This part hangs a turntable's motor in its MDF plinth. The plinth has an 88 mm through hole; the part closes it from below and holds the spindle bearing in its centre.

Datum: spindle axis and plinth underside. The bearing is a brass cylinder of 15.96 mm that reaches 13 mm below the underside. Its 32 mm flange stands with its lower face level with the underside, and has three M3 threads at 13 mm radius, at 90, 210 and 330 degrees. A rotor 81.6 mm across turns from 3.5 mm above the underside. To the rear, a cover sheet begins 55.5 mm from the axis. The screws into the plinth are 2.9 x 9.5 mm tapping screws.

Load: 12 N of rotating weight, plus 100 N when someone presses a record down. The centre may sink 0.3 mm at most. Dry indoor use. Quantity: 6,000 a year.

The load pulls the plate away from the plinth, so it hangs on its screws and bends between them. I take a square of 110 mm, which ends 0.5 mm short of the cover sheet, with a screw 47 mm out each way in the corners. That puts the screws 66 mm from the axis, in sound MDF 22 mm outside the hole.

Treated as a square steel plate held only at its corner screws, 94 mm apart, 2 mm sinks about 0.25 mm under 112 N. At 1.5 mm it would sink 0.6 mm and fail. So it is 2 mm mild steel, blanked and zinc plated.

The centre hole is 16.1 mm, which locates the bearing within 0.07 mm a side. The flange rests on top of the plate, so the downward load never reaches its three screws. All seven screw holes are 3.2 mm, and the corners have a 6 mm radius.

The part in CadQuery (millimetres):

```python
"""Motor plate. Z = 0 is its lower face, 2 mm below the plinth's underside; +Y points to the rear."""

from math import cos, radians, sin
import cadquery as cq


def polar(r, angle, centre=(0, 0)):
    return centre[0] + r * cos(radians(angle)), centre[1] + r * sin(radians(angle))


MOTOR_PLATE = 110
MOTOR_PLATE_T = 2
PLATE_CORNER = 6
MOTOR_SCREWS = [(x, y) for x in (-47, 47) for y in (-47, 47)]
WELL_D = 16
WELL_SCREWS = [polar(13, a) for a in (90, 210, 330)]

plate = (
    cq.Workplane("XY")
    .rect(MOTOR_PLATE, MOTOR_PLATE)
    .extrude(MOTOR_PLATE_T)
    .edges("|Z")
    .fillet(PLATE_CORNER)
    .faces(">Z")
    .workplane(origin=(0, 0, MOTOR_PLATE_T))
    .hole(WELL_D + 0.1)
    .faces(">Z")
    .workplane(origin=(0, 0, MOTOR_PLATE_T))
    .pushPoints(MOTOR_SCREWS + WELL_SCREWS)
    .hole(3.2)
)

result = plate
```
